A fold-out side of a work deck turns on bolts, and at each of its ends this bracket holds one: an M12 bolt, plain for 10 mm under its head, that first passes the side's 8 mm rib and a 2.5 mm washer and must not clamp them. The hinge axis lies 36 mm outside the deck frame's vertical face, which reaches 35 mm above and below it, and as the side opens through 90° a square bar sweeps round the axis from outside to below, coming as near as 25 mm. A person at the corner of the open side pulls the bolt outward with 8.7 kN and down with 1 kN; 800 are needed a year, for outdoor use.

The bolt has to be fixed in the bracket and leave the rib free, so the hole is tapped M12. The bolt is screwed in until the joint just turns, and a nut behind the lug locks it there.

The lug is 8 mm S355, laser-cut, tapped, welded to the deck frame and coated.

- Beside the hole, 43 − 12 = 31 mm of width remains, so the pull gives 8,700 / (31 × 8) = 35 MPa.
- Rib and lug lie 10.5 mm apart, centre to centre. If they share that moment, 46 N m bends the plate and adds about 140 MPa.
- The root is 50 mm high, for a long weld.
- The nose is 20 mm from the axis, with 19 mm corner radii. A square corner would reach 28 mm and stop the sweeping bar.

The model, in OpenSCAD:

```openscad
// Tapped lug.

$fn = 180;

PLATE = 8;
DECK_HALF = 455;
HINGE = [491, 40];

hole = 12;

reach = HINGE[0] - DECK_HALF;

end = 20;         // right edge, and half its height before rounding
tall = 30;        // top of the left edge
corner = 19;      // radius of the right corners
eps = 0.01;

// The top edge falls from the left edge to the right one.
slope = atan2(tall - end, reach + end);
upper = end - corner / tan((90 + slope) / 2);

module outline() {
    hull() {
        polygon([[-reach, -end], [0, 0], [-reach, tall]]);
        for (y = [corner - end, upper])
            translate([end - corner, y])
                circle(r = corner);
    }
}

difference() {
    linear_extrude(PLATE)
        outline();
    translate([0, 0, -eps])
        cylinder(d = hole, h = PLATE + 2 * eps);
}
```
